- Arm of a suction-cup frame: it carries one cup's load and its vacuum from an outer node to the centre node.
- Datum: the middle of its length. Node centres at ±35 mm.
- Each node clamps a 15 mm round between 19 and 24.5 mm from the middle. Beyond that, a silicone bore of 14.4 mm seals on it, with a stop at 27 mm.
- Each node has two keys, above and below, at ±21.8 mm: 7 mm across the tube, 2.4 along it and 0.9 high, with 10° flanks. They must keep the cup level.
- Load: up to 79 N down at the outer node's centre.
- Air: a quarter of 30 l/min at -0.2 bar, through a passage 11 mm across behind each stop.
- Wiped with disinfectant. 6,000 a year.

Cut tube would need four pockets milled in each piece and both ends trimmed. A PPSU moulding gives length and pockets directly, and it withstands disinfectant.

The tube is 54 mm long, from stop to stop, with 0.5 mm chamfers that lead it into the silicone. The bore is 11 mm at both ends and narrows to about 10.5 mm in the middle, so two core pins can draw out, one each way.

The pockets are 1.0 mm deep for keys of 0.9, so the keys wedge on their flanks and never touch bottom. They leave 1 mm of wall, which makes this the weakest section. At the pocket's outer edge, 55.6 mm from the load, the moment is 79 × 55.6 = 4.4 N·m. With about 170 mm³ of section left, that is 26 MPa, against a yield near 70.

Because both ends are alike, the fitter cannot put the tube in the wrong way round.

CAD program (build123d, mm):

```python
"""Frame tube."""

import math
from functools import cache
from build123d import *

DRAFT = 1  # degrees between opposite sides of the bore, half on each side
EDGE = 0.5  # lead-in chamfers
ARM = 70
LUG_X, LUG_L, LUG_W, LUG_H, LUG_DRAFT, LUG_CLEAR = 13.2, 2.4, 7, 0.9, 10, 0.1  # a lug in each seat wedges into the tube above and below, against pull, twist and bending
TUBE_D, TUBE_BORE, TUBE_STOP = 15, 11, 8
TUBE_L = ARM - 2 * TUBE_STOP


def land(r, z0, z1, c0=0.0, c1=0.0):
    """One diameter from z0 to z1, with a chamfer at either end; in a bore the chamfers are negative."""
    return [*([(r - c0, z0)] if c0 else []), (r, z0 + abs(c0)), (r, z1 - abs(c1)), *([(r - c1, z1)] if c1 else [])]


TUBE_OUT = land(TUBE_D / 2, -TUBE_L / 2, TUBE_L / 2, EDGE, EDGE)
TUBE_IN = [(TUBE_BORE / 2, -TUBE_L / 2), (TUBE_BORE / 2 - TUBE_L / 2 * math.tan(math.radians(DRAFT / 2)), 0), (TUBE_BORE / 2, TUBE_L / 2)]


def half_section(outside, inside=None):
    with BuildSketch(Plane.XZ) as section:
        Polygon(*outside, *(inside[::-1] if inside else [(0, outside[-1][1]), (0, outside[0][1])]), align=None)
    return section.sketch


@cache
def lug(high):
    """A wedge across the crown of a tube that lies along x; it reaches so far under the tube's surface."""
    over = 0.5
    grow = 2 * over * math.tan(math.radians(LUG_DRAFT))
    with BuildPart() as wedge:
        with BuildSketch(Plane.XY.offset(TUBE_D / 2 + over)):
            Rectangle(LUG_L + grow, LUG_W + grow)
        extrude(amount=-4 * high, taper=LUG_DRAFT)
        Cylinder(TUBE_D / 2 - high, 2 * LUG_L, rotation=(0, 90, 0), mode=Mode.SUBTRACT)
    return wedge.part


with BuildPart() as tube:
    revolve(half_section(TUBE_OUT, TUBE_IN).rotate(Axis.Y, 90), Axis.X)
    with Locations(*[Pos(side * (ARM / 2 - LUG_X), 0) * Rot(turn, 0, 0) for side in (1, -1) for turn in (0, 180)]):
        add(lug(LUG_H + LUG_CLEAR), mode=Mode.SUBTRACT)  # pockets for the nodes' lugs

result = tube.part
```
